- Two of these stand under a round alternator and join its shell to its feet. Yearly need: 800.
- The shell is rolled steel, 675 across. All heights count from its axis.
- Each foot is a steel plate 670 long across the machine, 120 wide and 16 thick, with its top 394 below the axis.
- A rubber mount's M16 stud comes up through the foot 270 to each side, in the middle of its width. Its flange nut is 35 across and must take a socket.
- Shell and foot are mild steel.
- Load: the alternator and half the engine, 1,650 kg, on a 2 g bump. That is 16.2 kN a cradle, or 8.1 kN at each mount.
- The engine's torque closes inside the machine and doesn't reach the feet.

A round shell on a flat foot needs a saddle between them. One upright plate does it, cut from 12 mm S235 with an arc that fits the 675 mm shell. It holds about 120° of the shell, or 710 mm of arc, so the weight puts only 16,200 / 710 = 23 N/mm on the weld.

The plate spans both mounts and would cover their nuts if it stood in the middle of the foot. It is made to stand 45 mm to one side, which leaves 21 mm between nut and plate for a socket.

That offset sets the thickness. Each mount bends the plate sideways with 8.1 kN x 45 mm = 365 N m. If only 110 mm of plate round a mount took this, 110 x 12² / 6 = 2,640 mm³ would see 138 MPa. In 8 mm plate it would be 311 MPa, above the yield point of 235.

The same moment runs through the welds at shell and foot, so each needs a fillet on both faces of the plate. Over 110 mm the pulled fillet carries 365,000 / (110 x 12) = 276 N/mm, far more than the weight's 23. With 5 mm legs its throat is 3.5 mm and sees 79 MPa.

The base is 650 mm long, so 10 mm of foot is left at each end for the weld.

The part in CadQuery (millimetres):

```python
"""Cradle."""

import cadquery as cq

DECK = 370  # under the rubber mounts; this and CRANK_Z, the shell's axis, count from the ground
MOUNT_H = 60
CRANK_Z = 840
SHELL_D = 675
SOLE_Z, SOLE_T, CRADLE_T = DECK + MOUNT_H, 16, 12

low = SOLE_Z + SOLE_T - CRANK_Z
shell = cq.Workplane("YZ").circle(SHELL_D / 2).extrude(CRADLE_T, both=True)
cradle = (
    cq.Workplane("YZ")
    .polyline([(325, low), (325, low + 60), (290, -150), (-290, -150), (-325, low + 60), (-325, low)])
    .close()
    .extrude(CRADLE_T / 2, both=True)
    .cut(shell)
)

result = cradle
```
